- A grinder's table rolls on balls between hardened races. The table's vee race runs out past the saddle's end and comes back on every stroke. This part wipes it before it reaches the balls.
- Datum: the line of the balls' centres, z up.
- Race above: a 90 degree vee, open downward, its flanks 8 from the datum line. At the root is a channel 4 wide, with its floor at z = 11.8. The race's ends are bevelled by 5.
- Table's underside: z = 3.
- Holder: two steel plates, 36 wide, from z = -36 to 0, drawn together by two M4 screws at z = -29, 20 apart. Spacers on the screws, 6 across and 5 long, set the gap.
- Abrasive dust and way oil; thousands of strokes a day; little drag allowed.
- Two per machine, 600 a year.

Felt suits this job: it holds oil, catches grit and gives way to the race without scratching it. A sheet 6 thick is squeezed to the spacers' 5, so the plates grip it while the screws stay tight on metal.

The top is a 90 degree wedge that fills the vee. Its flanks lie 8.3 from the balls' line, so each is pressed in by 0.3: enough to wipe, with little drag. The tip is cut off 2 wide at z = 10.7 and so stays 1 short of the channel's floor. Beside the wedge the shoulders stop at z = 2.5, half a millimetre under the table.

Below, the outline follows the plates, with two 6 mm holes for the spacers. The whole part is one flat outline, so a simple steel-rule die cuts it in one stroke.

CAD program (CadQuery, mm):

```python
"""Vee wiper. The origin lies midway between the screws, 29 below the balls' centres; y points up, and z runs through the felt's thickness."""

from math import sqrt
import cadquery as cq

STAND_TOP = 655
BED_H = 102
WIPER_T = 6
WIPER_SQUEEZE = 0.3
WIPER_SPACER_D = 6
SADDLE_GAP = 2
SADDLE_Z = STAND_TOP + BED_H + SADDLE_GAP
SADDLE_H = 72
TABLE_Z = 893
TABLE_H = 59
BALL_D = 16
BALL_Z = SADDLE_Z + SADDLE_H
CAGE_STOP_Z, CAGE_STOP_HOLES = SADDLE_H - 29, (-10, 10)
CAGE_STOP_HALF, CAGE_STOP_FOOT = 18, -7


def mirrored(half):
    """An outline from its right half."""
    return half + [(-u, v) for u, v in half[::-1]]


WIPER_SHOULDER = TABLE_Z - TABLE_H - BALL_Z - 0.5  # above the balls' centres, just clear of the table


def make_race_wiper(tip):
    """Wipes the table's race as it comes back over the saddle; drawn free. The tip's right half is measured from the balls' centres."""
    top = [(u, v + SADDLE_H - CAGE_STOP_Z) for u, v in [(CAGE_STOP_HALF, WIPER_SHOULDER), *tip]]
    return (
        cq.Workplane("XY")
        .polyline(mirrored([(CAGE_STOP_HALF, CAGE_STOP_FOOT), *top]))
        .close()
        .extrude(WIPER_T)
        .edges("|Z and (not <Y)")
        .fillet(0.5)
        .edges("|Z and <Y")
        .fillet(3)
        .faces(">Z")
        .workplane(origin=(0, 0, 0))
        .pushPoints([(u, 0) for u in CAGE_STOP_HOLES])
        .hole(WIPER_SPACER_D)
    )


apex = (BALL_D / 2 + WIPER_SQUEEZE) * sqrt(2)

result = make_race_wiper([(apex - WIPER_SHOULDER, WIPER_SHOULDER), (1, apex - 1)])
```
